Design the piston of a thumb-operated pump for cooking oil, 200,000 a year.
- Cylinder: PP, 8.0 mm bore (±0.045), flat floor, stroke 4.19 mm from the floor up. Datum: the piston's lower end. The floor has a 3.2 mm hole round the valve pin, and a groove 1.3 mm wide from there through the centre to the wall.
- At rest a fixed ring stops it from above, at z = 4.4. The ring's hole is 6.34 mm.
- A valve pin 1.4 mm thick, 2.3 mm off the axis, stands 0.5 above the floor; the piston must push it down at the stroke's end.
- On top sits a cap with a 5.91 mm bore from z = 11.2 to 14.4. Inside it a ring, 5.56 mm across, stands from z = 11.8 to 12.4. The cap must snap on and stay.
- Force through the cap: up to 250 N, which makes 5 MPa.
- It must seal in pressing, draw oil in on the way back, and slide easily at low pressure.

I want one piece that seals by itself, so the piston is HDPE, slippery in a PP bore and soft enough for a lip. The lip is 8.15 mm across as moulded, 0.15 over the bore, and 0.6 thick at its tip. A groove behind it lets the oil spread it: the harder the thumb presses, the tighter it seals, while at low pressure it drags little.

The mould is drawn along the axis, so no parting line crosses the lip, and the lip is gauged. Two jaws free the groove near the stem's top, which takes the cap's ring.

A 5.2 mm nose meets the floor and spares the lip. Its edge covers about three quarters of the valve pin, enough to push it. The head is 7.7 mm across at its step, which catches the ring above at z = 4.4.

The stem is 6 mm with a 2.6 mm core hole, for an even wall. Its end bears 250 N on 17.6 mm², or 14 MPa.

The load at the stroke's end sets the nose's size. The floor's hole and groove leave 12.5 mm² under it, so 250 N press it with 20 MPa, and HDPE yields at about 25. A 4.6 mm nose would still push the pin, but it would bear on only 9.3 mm², at 27 MPa. At 5.2 mm the groove behind the lip is still 0.38 mm wide at its root.

The part in CadQuery (millimetres):

```python
"""Piston. A cup whose thin lip the oil spreads against the bore; its nose bottoms on the cylinder's floor."""

from math import cos, radians, sin, tan
import cadquery as cq

SEAM = 155  # a seam of the whole product, from which DECK_Z, PIN_Z, PISTON_Z and CAP_Z count; the piston itself is drawn up from its lower end, z = 0
WALL = 2
DRAFT = 1
RIM_Z = 143.5
GASKET_T = 2
GASKET_SQUEEZE = 0.5
SEAL_RIB_H = 0.5
DECK_Z = RIM_Z - SEAM + GASKET_T - GASKET_SQUEEZE + SEAL_RIB_H
LEVER_H = 6.8
LEVER_RISE = 12
PIN_Y = 4.5
PIN_Z = 7
LEVER_UNDER = LEVER_H / 2 - WALL
PUMP_Y = -16
BORE = 8
FLOOR_T = 1.5
STEM_D, STEM_CORE, PISTON_HEAD, NOSE_D, LIP_T, LIP_Z, LIP_ROOT = 6, 2.6, 4.4, 5.2, 0.6, 0.3, 2
LIP_TIGHT = 0.15  # the lip as moulded, over the bore's diameter
CAP_H = 5.2
CAP_BORE_H = 3.2
CAP_RING = 0.22
CAP_RING_H = 1.2
DOME_R = 9
ARM = PIN_Y - PUMP_Y
STROKE = (LEVER_UNDER - DOME_R + ARM * sin(radians(LEVER_RISE))) / cos(radians(LEVER_RISE)) + DOME_R - LEVER_UNDER
FLOOR_TOP = DECK_Z + FLOOR_T
PISTON_Z = FLOOR_TOP + STROKE
CAP_Z = PIN_Z + LEVER_UNDER + STROKE - CAP_H


def slope(angle):
    return tan(radians(angle))


r, lip, stem, neck = BORE / 2 - 0.12, (BORE + LIP_TIGHT) / 2, STEM_D / 2, CAP_Z - PISTON_Z
top = neck + CAP_BORE_H
core_end = LIP_ROOT + 1

outline = [
    (0, 0),
    (NOSE_D / 2, 0),
    (NOSE_D / 2 + 0.05, LIP_ROOT),
    (r - LIP_T - 0.25, LIP_ROOT),
    (lip - LIP_T, LIP_Z),
    (lip, LIP_Z),
    (lip, LIP_Z + 0.3),
    (r, LIP_ROOT),
    (r - 0.03, PISTON_HEAD),
    (stem + 0.07, PISTON_HEAD),
    (stem, neck - 0.1),
    # groove for the cap's ring
    (stem - CAP_RING, neck - 0.1),
    (stem - CAP_RING, neck + CAP_RING_H + 0.1),
    (stem, neck + CAP_RING_H + 0.1),
    (stem, top - 0.8),
    (stem - 0.3, top),
    # drafted core, open at the top
    (STEM_CORE / 2, top),
    (STEM_CORE / 2 - (top - core_end) * slope(DRAFT), core_end),
    (0, core_end),
]

result = cq.Workplane("XZ").polyline(outline).close().revolve(360, (0, 0, 0), (0, 1, 0))
```
